Rear service cover of a printer's upper housing; it closes the mains compartment and carries the connectors. Seen from behind, x runs right from the middle and z up from the top edge of the panel below.

- Frame: 430 wide, top at z = 310.5. Slots for M6 nuts run at z = 15.5 and 295.5, and at x = ±200.
- C14 inlet at (-140, 170.5): opening 27.5 x 47.5, M3 screws 20 to each side.
- Network socket at (-20, 180.5): port 12 x 8.5, M3 screws 14 to each side.
- Two 60 mm fans, M4 screws on a 50 square. The one at (110, 225.5) blows into the electrics compartment, which starts at z = 106; that air must get out again. The one at (100, 67.5) blows chamber air out.
- No finger may reach a fan or live part. Opening needs a tool.
- An earth lead ends on this cover, near the inlet.
- 50 a year.

Everything here is openings in a flat cover, and a laser cuts them all in one pass. I use 1.5 mm 5052-H32, 430 x 309.5 mm with 8 mm corners, powder coated. Ten M6 screws in the frame's slots hold it, so it only comes off with a key.

The fans' grilles are cut into the sheet, which saves separate guards. Each has eight slots 4 mm wide at 6.5 mm pitch, their lengths following the fan's circle from 26 to 56 mm. A finger can't pass 4 mm, and about 1,380 mm² stays open.

The air blown into the compartment leaves through twelve slots of 50 x 4 mm at z = 245.5, left of the fan. Together they open about 2,360 mm², more than the inlet grille.

Inlet and socket get their cut-outs with 3.4 mm screw holes. A 4.5 mm hole at (-140, 225.5), 55 mm above the inlet, takes an M4 earth stud; its seat is masked from the powder.

The model, in CadQuery:

```python
"""Hood back, seen from behind. Its origin is the middle of its lower edge, 1 mm above the brief's z = 0; the heights in the constants count from the floor, 519.5 mm below that z = 0."""

import cadquery as cq

BOTH = (-1, 1)
CLEAR = {3: 3.4, 4: 4.5, 5: 5.5, 6: 6.6, 8: 9, 12: 13}  # clearance holes
WIDTH = 430  # across and deep
BAR = 30  # slotted profile 30 x 30, slot 8
MID = (WIDTH - BAR) / 2
TOP = 830
Z_SILL = 535
Z_TOP = 815
SKIN = 1.5
PANEL_ROUND = 8
HOOD_LOW = 520.5
SCREW_ROW = (-157, 0, 157)
HOOD_SCREWS = [(x, z) for x in SCREW_ROW for z in (Z_SILL, Z_TOP)] + [(s * MID, z) for s in BOTH for z in (579, 771)]
LARGE_FAN = dict(side=60, depth=25, holes=50, hole=4.3, hub=31)
INLET_AT, NETWORK_AT, BACK_STUD, TRAY_FAN_AT, EXHAUST_AT = (-140, 690), (-20, 700), (-140, 745), (110, 745), (100, 587)  # seen from behind
INLET_SCREW = 20
NETWORK_SCREW = 14
VENTS = [(-100 + 10 * k, 765) for k in range(12)]


def shifted(points, by):
    return [(x + by[0], y + by[1]) for x, y in points]


def fan_screws(fan):
    return [(a * fan["holes"] / 2, b * fan["holes"] / 2) for a in BOTH for b in BOTH]


def upright(low):
    """The workplane of an upright panel: its y counts from the floor, and the panel's origin is its lower edge."""
    return cq.Workplane("XY", origin=(0, -low, 0))


def opening(width, height, r, at):
    """A cutter for a rectangular opening with rounded corners."""
    return upright(HOOD_LOW).center(*at).box(width, height, 4 * SKIN).edges("|Z").fillet(r)


back = (
    upright(HOOD_LOW)
    .moveTo(0, (HOOD_LOW + TOP) / 2)
    .rect(WIDTH, TOP - HOOD_LOW)
    .extrude(SKIN)
    .edges("|Z")
    .fillet(PANEL_ROUND)
    .pushPoints(HOOD_SCREWS)
    .circle(CLEAR[6] / 2)
    .cutBlind(SKIN)
)

back = (
    back.cut(opening(27.5, 47.5, 2, INLET_AT))  # IEC 60320 C14 inlet with switch
    .pushPoints(shifted([(s * INLET_SCREW, 0) for s in BOTH], INLET_AT))
    .circle(CLEAR[3] / 2)
    .cutBlind(SKIN)
)

back = (
    back.cut(opening(17, 15, 1, NETWORK_AT))  # RJ45
    .pushPoints(shifted([(s * NETWORK_SCREW, 0) for s in BOTH], NETWORK_AT))
    .circle(CLEAR[3] / 2)
    .cutBlind(SKIN)
)

back = back.pushPoints([BACK_STUD]).circle(CLEAR[4] / 2).cutBlind(SKIN)
back = back.pushPoints(VENTS).slot2D(50, 4, 90).cutBlind(SKIN)

for middle in (TRAY_FAN_AT, EXHAUST_AT):  # grilles, too narrow for a finger
    back = back.pushPoints(shifted(fan_screws(LARGE_FAN), middle)).circle(CLEAR[4] / 2).cutBlind(SKIN)
    for k, length in enumerate((26, 42, 52, 56, 56, 52, 42, 26)):
        back = back.pushPoints([(middle[0] + 6.5 * (k - 3.5), middle[1])]).slot2D(length, 4, 90).cutBlind(SKIN)

result = back
```
